- Pivot on which one folding propeller blade swings; eight to a drone, 800,000 a year.
- Datum: the top face of the motor's rotor, heights in mm.
- Rotor: M1.6 × 0.35 thread through a 2.5 thick roof, with a counterbore of Ø1.7 × 0.4 at the top. The windings begin 0.2 below the roof.
- Blade: hub 1.9 high and Ø6, bore Ø2.9. It must swing freely with the screw tight.
- The next pivot is 9.6 away.
- Load: the blade pulls sideways with 13 N at 8,300 rpm.
- Users replace blades at home with one small key.
- Damp grass, sand.

The blade must stay loose while the screw is tight, so the screw has a shoulder that seats on the rotor. It is 2.8 mm in diameter and 2.1 mm high, which leaves the hub 0.1 mm of play in the bore and 0.2 mm in height.

The thread is 2.4 mm long. It uses nearly the whole roof but ends 0.1 mm inside it, because a tip only slightly longer could rub on the windings.

A plain thread could work loose as the rotor shakes, and a blade that flies off can hurt someone. So the thread has a dry nylon patch from 0.6 to 1.8 mm below the seat, put on after plating. All of it grips in the rotor's thread, and the tip is left free to start. The patch wears, so spare blades must come with new screws.

The pull acts about 1.05 mm above the seat, and the thread grips only under the counterbore, 0.4 mm below the seat: 13 × 1.45 = 19 N mm. On a thread core of 1.17 mm that is about 120 MPa, if the shoulder gave no support. Mild steel carries this easily, and nickel plating guards it against rust in damp grass.

At 800,000 a year, cold heading forms head and shoulder from wire with almost no waste, where turning would cut most of a 5 mm bar away. The head is 5 mm wide and 1 mm high, and holds the hub down. Its 1.5 mm hexagon socket, 1.1 mm deep, takes a common key.

The part in build123d (millimetres):

```python
"""Blade screw."""

from build123d import *

SHOULDER_D, SHOULDER_H, BLADE_THREAD, BLADE_THREAD_L, BLADE_HEAD = 2.8, 2.1, 1.6, 2.4, (5, 1)  # thread with a dry nylon patch from 0.6 to 1.8 below the seat
BLADE_KEY, BLADE_KEY_DEPTH = 1.5, 1.1  # hexagon socket


def blade_screw_profile(thread_d):
    """Radius and height of the shoulder screw, from its tip to the middle of its head; z = 0 where the shoulder seats."""
    r, head, top = thread_d / 2, BLADE_HEAD[0] / 2, SHOULDER_H + BLADE_HEAD[1]
    return [(0, -BLADE_THREAD_L), (0.5, -BLADE_THREAD_L), (r, 0.2 - BLADE_THREAD_L), (r, 0), (SHOULDER_D / 2, 0), (SHOULDER_D / 2, SHOULDER_H), (head, SHOULDER_H), (head, top - 0.3), (head - 0.3, top), (0, top)]


with BuildPart() as part:
    with BuildSketch(Plane.XZ):
        Polygon(*blade_screw_profile(BLADE_THREAD), align=None)
    revolve(axis=Axis.Z)
    with BuildSketch(Plane.XY.offset(SHOULDER_H + BLADE_HEAD[1])):
        RegularPolygon(BLADE_KEY / 2, 6, major_radius=False)
    extrude(amount=-BLADE_KEY_DEPTH, mode=Mode.SUBTRACT)

result = part.part
```
